This is the base of a vehicle-mounted leaf loader, 500 a year, used outdoors; it carries 153 kg through 0.8 g braking. Measured from its fan-side edge (x), its centreline (y) and the vehicle's bed (z), it meets four M12 vehicle bolts at x 37.5 and 287.5, y ±335; engine feet at z 176 with M10 bolts at x 92 and 188, y ±133; a housing brace with M8 bolts at x 30 and 190, y 186; battery rods, M8, at x 19 and 247, y 299; and at each end a lift handle with three M10 bolts at z 85, x 42.5, 162.5 and 282.5. Two cross beams, 4 mm thick and 60 mm deep, are welded under the engine at x 0 and 210, and a chain hook of 8 mm wire parks in the +y end at x 18, z 30.

The engine needs a flat seat 176 mm up and the vehicle needs feet below it, so one plate folded into a bridge does both: deck, two legs and inturned feet. It is 4 mm S235, laser cut, bent to 4 mm inside radii and powder coated.

It is 736 mm long, which puts the vehicle bolts in the middle of 65 mm feet. Braking at 0.8 g is 1,200 N, or 600 N a leg. The legs are free for 112 mm below the beams: 600 × 112 / (325 × 4²/6) = 78 MPa from sway alone.

The deck's outer edge has no beam right under it, so it is turned down 22 mm as a stiffening lip. The lip is 660 mm long and stops short of the leg bends, with a 5 mm relief at each end. A 13 mm hole takes the chain's hook. The deck also has two 105 by 30 mm slots at one end.

The model, in CadQuery:

```python
"""Skid. Here x runs from the middle of its width, so the fan-side edge is at x = -162.5; y runs from the centreline and z from the vehicle's bed."""

import math
import cadquery as cq

SHELL_T = 3
FRAME_T = 4
M8_CLEAR = 9
M10_CLEAR = 11
M12_CLEAR = 13.5
SKID_W, SKID_L, DECK_Z, FOOT_W, RELIEF, LIP_H, LIP_L = 325, 736, 176, 65, 5, 22, 660
DECK_SLOT, DECK_SLOT_PITCH, DECK_SLOT_Y = (105, 30), 125, -305
ANCHOR_PITCH = (250, 670)  # M12 bolts into the vehicle
STOW_D, STOW_IN, STOW_Z = 13, 18, 30  # a hole in the far leg keeps the parked chain
LIFT_BOLT_Z = 85
LIFT_BOLT_PITCH = 120
BATTERY_AT = (225, 284)
HOLD_Y = 15
HOLD_PITCH = 228
BORE = 178
DUCT = BORE + 2 * SHELL_T
BRACE_Y = 208
BRACE_L = 220
BRACE_BOLT_PITCH = 160
BRACE_BOLT_OUT = 22
ENGINE_FOOT_X = 140
ENGINE_BOLT_PITCH = (96, 266)

bend = 2 * FRAME_T
low = (True, True, False)

# The formed strip: deck, two legs and two feet
inside = (
    cq.Workplane("XY", origin=(0, 0, FRAME_T))
    .box(SKID_W, SKID_L - 2 * FRAME_T, DECK_Z - 2 * FRAME_T, centered=low)
    .edges("|X")
    .fillet(bend - FRAME_T)
)
between_feet = cq.Workplane("XY").box(SKID_W, SKID_L - 2 * FOOT_W, 2 * FRAME_T, centered=low)
skid = (
    cq.Workplane("XY")
    .box(SKID_W, SKID_L, DECK_Z, centered=low)
    .edges("|X")
    .fillet(bend)
    .cut(inside)
    .cut(between_feet)
)

# Room for the lip with its bend reliefs, and the deck slots
deck = cq.Workplane("XY", origin=(0, 0, DECK_Z))
relief_y = (LIP_L + RELIEF) / 2
skid = (
    skid.copyWorkplane(deck)
    .pushPoints([(SKID_W / 2, 0)])
    .rect(2 * bend, LIP_L)
    .cutBlind(-FRAME_T)
    .copyWorkplane(deck)
    .pushPoints([(SKID_W / 2, -relief_y), (SKID_W / 2, relief_y)])
    .slot2D(2 * (bend + RELIEF), RELIEF)
    .cutBlind(-FRAME_T)
    .copyWorkplane(deck)
    .pushPoints([(-DECK_SLOT_PITCH / 2, DECK_SLOT_Y), (DECK_SLOT_PITCH / 2, DECK_SLOT_Y)])
    .slot2D(*DECK_SLOT)
    .cutBlind(-FRAME_T)
)

# The lip, bent down from the deck
bend_x, bend_z = SKID_W / 2 - bend, DECK_Z - bend
outer, inner = bend * math.sqrt(0.5), (bend - FRAME_T) * math.sqrt(0.5)
lip = (
    cq.Workplane("XZ")
    .moveTo(SKID_W / 2, DECK_Z - LIP_H)
    .lineTo(SKID_W / 2, bend_z)
    .threePointArc((bend_x + outer, bend_z + outer), (bend_x, DECK_Z))
    .lineTo(bend_x, DECK_Z - FRAME_T)
    .threePointArc((bend_x + inner, bend_z + inner), (SKID_W / 2 - FRAME_T, bend_z))
    .lineTo(SKID_W / 2 - FRAME_T, DECK_Z - LIP_H)
    .close()
    .extrude(LIP_L / 2, both=True)
)
skid = skid.union(lip)

# Holes in the feet and the deck
brace_at = (BRACE_L / 2 - SKID_W / 2, BRACE_Y - BRACE_BOLT_OUT, DECK_Z)
hold_at = (BATTERY_AT[0] - DUCT / 2 - SKID_W / 2, BATTERY_AT[1] + HOLD_Y, DECK_Z)
skid = (
    skid.copyWorkplane(cq.Workplane("XY", origin=(0, 0, FRAME_T)))
    .rarray(*ANCHOR_PITCH, 2, 2)
    .hole(M12_CLEAR, FRAME_T)
    .copyWorkplane(cq.Workplane("XY", origin=(ENGINE_FOOT_X - SKID_W / 2, 0, DECK_Z)))
    .rarray(*ENGINE_BOLT_PITCH, 2, 2)
    .hole(M10_CLEAR, FRAME_T)
    .copyWorkplane(cq.Workplane("XY", origin=brace_at))
    .rarray(BRACE_BOLT_PITCH, 1, 2, 1)
    .hole(M8_CLEAR, FRAME_T)
    .copyWorkplane(cq.Workplane("XY", origin=hold_at))
    .rarray(HOLD_PITCH, 1, 2, 1)
    .hole(M8_CLEAR, FRAME_T)
)

# Holes in the legs
skid = (
    skid.copyWorkplane(cq.Workplane("XZ", origin=(0, -SKID_L / 2, LIFT_BOLT_Z)))
    .rarray(LIFT_BOLT_PITCH, 1, 3, 1)
    .hole(M10_CLEAR, SKID_L)
    .copyWorkplane(cq.Workplane("XZ", origin=(0, SKID_L / 2 - FRAME_T, 0)))
    .pushPoints([(STOW_IN - SKID_W / 2, STOW_Z)])
    .hole(STOW_D, FRAME_T)
)

result = skid
```
